- The outer half of a toy robot's right forearm, which is its dart launcher. An inner half closes it, with three thread-forming screws 2.6 × 8 mm.
- Datum: the forearm's axis on the joint plane, with the arm hanging; y back, z up, w into this half.
- A barrel and a muzzle lie on the axis. Their 42 mm flanges touch and together fill z = -54.8 to -48.5. The muzzle goes on downward at 39.2 mm. A gearbox on the back of the barrel reaches up to z = -4.95. A key 8 mm wide on the barrel, at y = 20 to 23, must stop it turning.
- Elbow: a 3 × 24 mm steel pin at y = -15.5, z = 5, centred on the joint, through a hub 8 mm wide. It bends from 0 to 60°, with a stop at each end.
- A leaf spring across the forearm clicks into the hub. It is 27 long and 1.4 thick, with ends 4.6 wide, and its top is at z = -0.4.
- The upper arm needs an open top. 100,000 a year.

The barrel comes as a finished unit, so this shell only has to locate it. Two curved ribs form a groove from z = -48.25 to -55.05, which holds both flanges and keeps barrel and muzzle together. It has 0.25 mm to spare at each end on the joint plane, but the ribs' draft leaves only 0.02 mm at the bottom, at w = 21. That is less than mouldings vary, so both ribs must move 0.1 mm away from the flanges, here and in the inner half, before the moulds are cut. A further rib beside the barrel's key stops it turning one way, and the same rib in the inner half stops it the other way.

ABS with 1.8 mm walls suits the long, drafted shell. The elbow pin ends in a 6.6 mm boss, tied to the wall by ribs. A pocket starting at w = 11.5 holds the leaf spring's end, so the leaf can bend freely between the two halves.

The elbow's stops are moulded in: a sill in front for the bent arm and a ledge behind for the straight one.

A boss on the axis takes a screw from the inner half, and two tubes take screws from this side. Band, fins and cheek stand on the outside and release with the shell.

CAD program (FreeCAD, mm):

```python
"""Launcher outer."""

import math
import FreeCAD as App
import Part
from FreeCAD import Vector

elbow_y, elbow_z = -15.5, 5  # the elbow pin in a forearm
wall = 1.8
lean = 0.045  # draft of sculpted skins, 2.6 degrees
slope = 0.026  # draft of plain outer faces, 1.5 degrees
taper = 0.011  # draft of ribs, bosses and bores, 0.6 degrees
play = 0.25


def sin(degrees):
    return math.sin(math.radians(degrees))


def cos(degrees):
    return math.cos(math.radians(degrees))


def place(u, v, w=0):
    """A point over the seam: u runs along y, v along z and w along x."""
    return Vector(w, u, v)


def sheet(*points):
    return Part.Face(Part.makePolygon([*points, points[0]]))


def ends_of(edge):
    return edge.valueAt(edge.FirstParameter), edge.valueAt(edge.LastParameter)


def sewn(faces):
    skin = Part.Compound(faces)
    skin.sewShape()
    return Part.Solid(skin.Shells[0])


def spline(points, first, last):
    """A cubic edge that passes the points at 0, 1, 2 and so on, with these tangents at its ends."""
    n = len(points) - 1
    poles = [points[0], points[0] + first * (1 / 3), *points[1:-1], points[-1] - last * (1 / 3), points[-1]]
    for _ in range(40):
        for i in range(1, n):
            before, after = 1 / 4 if i == 1 else 1 / 6, 1 / 4 if i == n - 1 else 1 / 6
            poles[i + 1] = (points[i] - poles[i] * before - poles[i + 2] * after) * (1 / (1 - before - after))
    curve = Part.BSplineCurve()
    curve.buildFromPolesMultsKnots(poles, [4] + [1] * (n - 1) + [4], [float(i) for i in range(n + 1)], False, 3)
    return curve.toShape()


def eased(rows):
    """More rows, on curves that pass through the given ones and never overshoot them."""
    steps = [math.hypot(b[0] - a[0], max(abs(q - p) for p, q in zip(a[1:4], b[1:4]))) for a, b in zip(rows, rows[1:])]
    rates = [[(q - p) / h for p, q in zip(a, b)] for a, b, h in zip(rows, rows[1:], steps)]
    slopes = [rates[0], *([2 * p * q / (p + q) if p * q > 0 else 0 for p, q in zip(a, b)] for a, b in zip(rates, rates[1:])), rates[-1]]
    out, count = [], 2 * len(rows) + 1
    for i in range(count):
        s, k = i * sum(steps) / (count - 1), 0
        while k < len(steps) - 1 and s > steps[k]:
            s, k = s - steps[k], k + 1
        t, h = s / steps[k], steps[k]
        out.append([(1 + 2 * t) * (1 - t) ** 2 * a + t * (1 - t) ** 2 * h * p + t * t * (3 - 2 * t) * b + t * t * (t - 1) * h * q for a, b, p, q in zip(rows[k], rows[k + 1], slopes[k], slopes[k + 1])])
    return out


def flare(rows, k):
    """How fast a body grows at row k: toward -u, toward +u and in height."""
    a, b = rows[max(k - 1, 0)], rows[min(k + 1, len(rows) - 1)]
    return (a[1] - b[1]) / (b[0] - a[0]), (b[2] - a[2]) / (b[0] - a[0]), (b[3] - a[3]) / (b[0] + b[3] * b[5] - a[0] - a[3] * a[5])


def shrunk(rows, by):
    """The rows of the body that lies `by` under the skin."""
    out = []
    for k, (v, u0, u1, h, n, rise) in enumerate(rows):
        rates = flare(rows, k)
        move = by * sum(s / math.hypot(1, s) for s in rates) / 3
        if k in (0, len(rows) - 1):
            move = by * math.hypot(1, rise) * (1 if k == 0 else -1)
        back, fore, top = (by * math.hypot(1, s) - s * move for s in rates)
        out.append([v + move + rise * by * (0 < k < len(rows) - 1), u0 + back, u1 - fore, h - top, n, rise])
    return [out[0], *(r for r in out[1:-1] if out[0][0] + 0.5 < r[0] < out[-1][0] - 0.5), out[-1]]


def hull(rows, inset=0.0, ruled=False):
    """Half a sculpted body, lofted along v on its seam. A row is (v, u0, u1, height, fullness, rise):
    fullness 2 is an ellipse and 5 nearly square; rise tilts the section toward +v with w."""
    rows = [[*r, 0][:6] for r in rows]
    rows = shrunk(rows, inset) if inset else rows
    rows = rows if ruled else eased(rows)
    curves = []
    for k, (v, u0, u1, h, n, rise) in enumerate(rows):
        mid, half = (u0 + u1) / 2, (u1 - u0) / 2
        draft = lean if ruled else lean * min(math.hypot(1, max(map(abs, flare(rows, k)[:2]))), 2)
        points = []
        for i in range(17):
            c, s = cos(i * 11.25), abs(sin(i * 11.25)) * (0 < i < 16)
            r = (abs(c) ** n + s**n) ** (-1 / n)
            u, w = (half - draft * h * r * s) * r * c, h * r * s
            points.append(place(mid + u, v + rise * w, w))
        ways = [place(-draft, rise * way, way) * (h * math.pi / 16) for way in (1, -1)]
        curves.append(spline(points, *ways))
    skin = Part.makeLoft([Part.Wire([c]) for c in curves], False, ruled, False, 8)
    chords = [Part.makeLine(*ends_of(c)) for c in (curves[0], curves[-1])]
    caps = [Part.Face(Part.Wire([c, chord])) for c, chord in zip((curves[0], curves[-1]), chords)]
    rims = [e for e in skin.Edges if abs(e.CenterOfMass.x) < 1e-4]
    return sewn([*skin.Faces, *caps, Part.Face(Part.Wire([rims[0], chords[0], rims[1], chords[1]]))])


def pad(corners, *levels):
    """An outline of (u, v) or (u, v, radius) corners, extruded through levels of (w, inset): drafted, stepped or bevelled."""
    flat = [Vector(c[0], c[1], 0) for c in corners]
    turn = math.copysign(1, sum(a.cross(b).z for a, b in zip(flat, flat[1:] + flat[:1])))
    outlines = []
    for w, inset in levels:
        ring = []
        for k, p in enumerate(flat):
            a, b = (p - flat[k - 1]).normalize(), (flat[(k + 1) % len(flat)] - p).normalize()
            inward = Vector(-a.y - b.y, a.x + b.x, 0) * (turn / (1 + a.dot(b)))
            p, convex = p + inward * inset, math.copysign(1, a.cross(b).z * turn)
            if len(corners[k]) == 2:
                ring.append([place(p.x, p.y, w)])
                continue
            r = max(corners[k][2] - convex * inset, 0.3)
            centre, run = p + inward * (r * convex), r * abs(a.cross(b).z) / (1 + a.dot(b))
            arc = [p - a * run, centre + (p - centre).normalize() * r, p + b * run]
            ring.append([place(q.x, q.y, w) for q in arc])
        edges = []
        for corner, after in zip(ring, ring[1:] + ring[:1]):
            if len(corner) == 3:
                edges.append(Part.Arc(*corner).toShape())
            edges.append(Part.makeLine(corner[-1], after[0]))
        outlines.append(edges)
    faces = [Part.Face(Part.Wire(outlines[0])), Part.Face(Part.Wire(outlines[-1]))]
    for low, high in zip(outlines, outlines[1:]):
        for a, b in zip(low, high):
            (a0, a1), (b0, b1) = ends_of(a), ends_of(b)
            if not isinstance(a.Curve, Part.Circle):
                faces.append(sheet(a0, a1, b1, b0))
            elif (a.Curve.Center - b.Curve.Center).cross(Vector(1, 0, 0)).Length < 1e-6:
                centre = a.Curve.Center
                way = (a0 - centre).cross(a1 - centre)
                faces.append(Part.makeLine(a0, b0).revolve(centre, way, math.degrees(a.Length / a.Curve.Radius)))
            else:
                faces.append(Part.makeRuledSurface(a, b))
    return sewn(faces)


def box(u0, u1, v0, v1):
    return [(u0, v0), (u1, v0), (u1, v1), (u0, v1)]


def rib(corners, tip, root):
    """An outline that has its size at w = tip and grows by its draft toward w = root."""
    return pad(corners, (tip, 0), (root, -taper * abs(root - tip)))


def block(corners, base, top, inset, bevel):
    """A drafted block with a bevelled top; inset gives the room inside it."""
    edge, fall = bevel - 0.6 * inset, slope * (top - bevel - base)
    return pad(corners, (base, inset), (top - inset - edge, inset + fall), (top - inset, inset + fall + edge))


def turned(at, *levels, start=37):
    """A round body about the w axis at (u, v), through levels of (w, diameter)."""
    spots = [(levels[0][0], 0), *levels, (levels[-1][0], 0)]
    profile = sheet(*(place(at[0] + d / 2 * cos(start), at[1] + d / 2 * sin(start), w) for w, d in spots))
    return profile.revolve(place(*at), Vector(1, 0, 0), 360)


def post(at, d, tip, root, start=37):
    """A boss or a bore that has its diameter at w = tip and grows by its draft toward w = root."""
    return turned(at, (tip, d), (root, d + 2 * taper * abs(root - tip)), start=start)


def notch(start, end, d):
    """A round way across a seam, between two heights."""
    return Part.makeCylinder(d / 2, end - start, Vector(0, 0, start)).rotated(Vector(0, 0, 0), Vector(0, 0, 1), 180)


pilot_d = 2.15
clear_d = 2.9
boss_d, well_d, tube_d, spigot, screw_floor = 5.4, 5.4, 8, 1, 1.6
screw_seat = spigot + screw_floor
deep, core_pin = 70, 18  # past any skin; the longest core pin


def blind(at, d, mouth, depth):
    """A hole with a lead-in, which narrows by its draft."""
    return turned(at, (mouth - 0.1, d + 0.7), (mouth + 0.3, d), (mouth + depth, d - 2 * taper * (depth - 0.3)))


def pilot(at, mouth, depth=core_pin):
    return blind(at, pilot_d, mouth, depth)


def screw_boss(at, tip, root):
    return post(at, boss_d, tip, root).cut(pilot(at, tip))


def screw_well(at):
    fit = boss_d + play
    return turned(at, (-0.1, fit + 0.6), (0.3, fit), (spigot, fit), (spigot, clear_d), (screw_seat, clear_d), (screw_seat, well_d), (deep, well_d + 2 * taper * (deep - screw_seat)))


elbow_t = 8
elbow_hub = 5.2
elbow_pin = (24, 3)
detent_z = elbow_z - elbow_hub - 0.2
detent_t = 1.4
detent_span = 23
elbow_sill, elbow_ledge = (-21, 7.5), box(10.5, 21, 2.8, 5.05)  # the stops, bent and straight


def elbow_fittings():
    """What both forearms have inside for the elbow: the leaf's pocket, the pivot's webs and the two stops."""
    top, mouth = detent_z + 0.3, detent_span / 2
    pocket = rib(box(elbow_y - 3.6, elbow_y + 3.6, detent_z - detent_t - 1.25, top + 1.2), mouth, deep).cut(pad(box(elbow_y - 2.35, elbow_y + 2.35, detent_z - detent_t, top), (0, -0.15), (25, 0.13)))
    webs = [rib(box(elbow_y - 1.8, elbow_y + 1.8, top + 0.9, elbow_z - 1.6), mouth, deep), rib(box(-35, elbow_y - 1.8, elbow_z - 1.4, elbow_z + 0.8), elbow_t / 2 + 0.15, deep)]
    sill = rib(box(-35, elbow_sill[0], elbow_sill[1] - 1.8, elbow_sill[1] - 0.05), 0, elbow_t / 2 + 2)
    return [pocket, *webs, sill, rib(elbow_ledge, 0, deep)]


launcher_top, launcher_end = 7.5, -63
launcher_rows = [(launcher_end, -21.8, 21.8, 21.8, 2.5, 0.03), (-59, -23.3, 23.3, 23.3, 2.5, 0.02), (-30, -23.5, 23.5, 23.5, 2.8), (3, -23.5, 23.5, 23.5, 3), (launcher_top - 0.3, -22, 22, 22, 3, -0.03)]
launcher_rail = [(-10, -62), (-22.5, -62), (-25.5, -57), (-25.5, -12), (-28.5, -8.5), (-28.5, 4.5), (-26, launcher_top), (-10, launcher_top)]
launcher_keel = [(10, -60), (25.5, -58), (25.5, -34), (29, -30), (29, 5), (26, launcher_top + 0.4), (10, launcher_top + 0.4)]
launcher_cheek = [(-8, -59.5), (8, -59.5), (8, -27), (12, -23), (12, 5.5), (-8, 5.5)]
launcher_band, launcher_fins, launcher_panels = (-43, -38), (-45.5, -48.5, -51.5, -54.5, -57.5), [(-28.5, -4.5, 2.5, 7), (-25.5, -32, -13.5, 4.5), (-25.5, -54.5, -48, 4.5)]
launcher_boss, launcher_level, launcher_screws = (0, 0), -3, [(19.5, -33), (-19, -30)]


def elbow_pivot():
    """The pivot, which stands free in the mouth and ends within the skin behind it."""
    side, at = elbow_t / 2 + 0.15, (elbow_y, elbow_z)
    beyond = pad(box(-40, 0, -40, 40), (13.5, 0), (40, 0)).cut(hull(launcher_rows, wall / 2))
    bore = blind(at, elbow_pin[1] + 0.19, side, elbow_pin[0] / 2 + 0.2 - side)
    return post(at, elbow_pin[1] + 3.6, side, 30, start=193).cut(beyond).cut(bore)


def launcher_blocks(inset):
    return [block(launcher_rail, 0, 11, inset, 2.5), block(launcher_keel, 0, 13.5, inset, 3), block(launcher_cheek, 12, 25.3, inset, 1.5)]


def ring(z0, z1, r, n):
    return hull([(z0, -r, r, r, n, 0.02), (z1, -r, r, r, n, -0.02)], ruled=True)


def launcher_body(inset):
    parts = launcher_blocks(inset)
    if not inset:
        parts.append(ring(*launcher_band, 24.3, 2.8))
        band = pad(box(-40, 40, *launcher_band), (0, 0), (30, 0.6))
        parts += [band.common(b) for b in launcher_blocks(-0.7)]
        parts += [ring(z - 1.1, z + 1.1, 24.2, 2.7) for z in launcher_fins]
        parts.append(block([(-21.5, -24, 1), (-21.5, 2, 1), (-14, 2, 1), (-14, -24, 1)], 10, 19.6, 0, 1.5))
        parts.append(turned(launcher_boss, (17, 12.3), (24, 12), (27, 11), (27.3, 9.5)))
    body = hull(launcher_rows, inset)
    for part in parts:
        body = body.fuse(part)
    return body


def launcher_half():
    inside = [post(at, tube_d, 0, deep) for at in launcher_screws] + elbow_fittings()
    for z0, z1, d in ((-48.25, -47.1, 37.5), (-56.2, -55.05, 39.6)):  # the groove for barrel and muzzle
        inside.append(rib(box(-30, 30, z0, z1), 0, 30).cut(notch(z0 - 2, z1 + 2, d)))
    inside.append(rib(box(21.4, 30, -55.5, -48), 4.15, 20))  # keys the barrel
    inside.append(rib(box(18.8, 20.9, 4, 9), 0, deep))  # hangs the ledge on the top wall
    half = launcher_body(0).cut(launcher_body(wall).cut(inside))
    half = half.cut(notch(-70, -59, 39.4))
    half = half.cut(rib(box(elbow_sill[0], 19, 4.9, 12), 13, -1))  # the mouth for the upper arm
    boss = screw_boss(launcher_boss, launcher_level - spigot, 24.5)  # ends within the cheek's wall
    for part in (boss, elbow_pivot(), rib(elbow_ledge, 0, 13.5)):
        half = half.fuse(part)
    for y, z0, z1, w in launcher_panels:
        half = half.cut(sheet_recess(y, z0, z1, w))
    for at in launcher_screws:
        half = half.cut(screw_well(at))
    half = half.cut(turned(launcher_boss, (26.6, 5.5), (27.4, 7)))
    return half.removeSplitter()


def sheet_recess(y, z0, z1, w):
    """A shallow panel in the launcher's rail, across the seam."""
    return pad(box(y - 2, y + 0.75, z0, z1), (-1, -0.02), (w, 0.06))


shape = launcher_half()

result = shape.mirror(Vector(0, 0, 0), Vector(1, 0, 0))
Part.show(result)
```
